- Connects a walking robot's ankle to its sole, at one end of the sideways-rolling axis.
- Datum: ankle roll axis, at the face of the joint's disc; x toward the foot's outer side, y along the axis toward the joint, z up. The floor is at z -26.
- Disc: 16 mm across, four 2 mm tapping screws on a 12 mm circle at 0° and 90°. A screw head of 5.6 mm stands in the middle.
- Sole: two posts with tops at z -19, at x 5 and 37, y -8, for 2.6 mm tapping screws from above.
- The joint's parts fill the space at y above 0.
- Load: 1.37 N m about the axis, from a stalled servo, and the 1.5 kg robot on one foot.
- 1,600 a year of this hand, and as many mirrored.

One bend does the job: an upright cheek on the disc and a flange on the sole. Laser and brake suit the number, and the mirrored piece needs only the same blank bent the other way. The sheet is aluminium 5052-H32, 1.5 mm thick.

The sole's screws lie well to one side of the axis, so the cheek is a triangle. It runs from a 9 mm radius round the disc down to x 43, just past the outer screw. Torque loads it in its own plane, where sheet is stiff.

The flange turns away from the joint and is 12.5 mm deep, which puts the screws in reach from above. The torque alone loads the screws, 32 mm apart, with 1.37 / 0.032 = 43 N each. With a lever of 6.5 mm and 14 mm of flange taking part at the outer screw, that bends the sheet to about 53 MPa, of 193 MPa at yield. The floor's push adds to this, so full stall must be tested.

A 6.2 mm centre hole clears the screw head. The flange's free corners are rounded to 3 mm.

The part in FreeCAD (millimetres):

```python
"""Foot angle. The triangular cheek on an ankle roll horn, at the origin, and its flange for the sole toward -y."""

import math
import FreeCAD as App
import Part
from FreeCAD import Vector

CLEAR_M2 = 2.2
CLEAR_26 = 2.8
HEAD_M3 = 6.2
SHEET, BEND_R = 1.5, 1.5                    # a stalled servo's torque alone bends the flange to about 53 MPa, of 193 at yield
HORN_PCD = 12
YOKE_W = 18
ANKLE_H = 26
SOLE_OUT = 21
SOLE_POST_H, SOLE_SCREW_X, ANGLE_SCREW_Y, ANGLE_FLANGE, ANGLE_TOE = 7, 16, 8, 12.5, 43


def polar(length, angle):
    return Vector(length * math.cos(math.radians(angle)), 0, length * math.sin(math.radians(angle)))


def horn_holes(turn=0):
    return [polar(HORN_PCD / 2, turn + 90 * k) for k in range(4)]


def bent(x, flange, top, height):
    """The section of a sheet whose inside runs along the flange, then up the cheek."""
    bend = Vector(x, -SHEET - BEND_R, top + BEND_R)
    diagonal = Vector(0, math.sqrt(0.5), -math.sqrt(0.5))
    outer = BEND_R + SHEET
    a = Vector(x, -flange, top - SHEET)
    b = bend + Vector(0, 0, -outer)
    c = bend + Vector(0, outer, 0)
    d = Vector(x, 0, height)
    e = Vector(x, -SHEET, height)
    f = bend + Vector(0, BEND_R, 0)
    g = bend + Vector(0, 0, -BEND_R)
    h = Vector(x, -flange, top)
    return Part.Face(Part.Wire([
        Part.LineSegment(a, b).toShape(),
        Part.Arc(b, bend + diagonal * outer, c).toShape(),
        Part.LineSegment(c, d).toShape(),
        Part.LineSegment(d, e).toShape(),
        Part.LineSegment(e, f).toShape(),
        Part.Arc(f, bend + diagonal * BEND_R, g).toShape(),
        Part.LineSegment(g, h).toShape(),
        Part.LineSegment(h, a).toShape(),
    ]))


def horn_pattern(turn=0, centre=HEAD_M3):
    """The holes of a sheet that lies on a horn, the joint's disc. The centre hole clears the head of the screw in the middle."""
    start, way = Vector(0, SHEET, 0), Vector(0, -1, 0)
    holes = [Part.makeCylinder(centre / 2, 3 * SHEET, start, way)]
    for p in horn_holes(turn):
        holes.append(Part.makeCylinder(CLEAR_M2 / 2, 3 * SHEET, start + p, way))
    return holes


top = SOLE_POST_H + SHEET - ANKLE_H
angle = bent(-YOKE_W / 2, ANGLE_FLANGE, top, YOKE_W).extrude(Vector(YOKE_W / 2 + ANGLE_TOE, 0, 0))

# The cheek's outline, seen along y
toe = Vector(ANGLE_TOE, 0, top + 2.5)
touch = polar(YOKE_W / 2, math.degrees(math.atan2(toe.z, toe.x) + math.acos(YOKE_W / 2 / toe.Length)))
side = Vector(-YOKE_W / 2, 0, 0)
outline = Part.Wire([
    Part.LineSegment(side, Vector(-YOKE_W / 2, 0, -ANKLE_H)).toShape(),
    Part.LineSegment(Vector(-YOKE_W / 2, 0, -ANKLE_H), Vector(ANGLE_TOE, 0, -ANKLE_H)).toShape(),
    Part.LineSegment(Vector(ANGLE_TOE, 0, -ANKLE_H), toe).toShape(),
    Part.LineSegment(toe, touch).toShape(),
    Part.Arc(touch, Vector(0, 0, YOKE_W / 2), side).toShape(),
])
outline.translate(Vector(0, 2 * ANGLE_FLANGE, 0))
angle = angle.common(Part.Face(outline).extrude(Vector(0, -4 * ANGLE_FLANGE, 0))).removeSplitter()
angle = angle.cut(horn_pattern())

# The flange's free corners
corners = [e for e in angle.Edges
           if abs(e.CenterOfMass.y + ANGLE_FLANGE) < 0.01 and abs(e.Length - SHEET) < 0.01]
angle = angle.makeFillet(3, corners)

for x in (-SOLE_SCREW_X, SOLE_SCREW_X):
    angle = angle.cut(Part.makeCylinder(CLEAR_26 / 2, 3 * SHEET, Vector(SOLE_OUT + x, -ANGLE_SCREW_Y, top - 2 * SHEET)))

result = angle
Part.show(result)
```
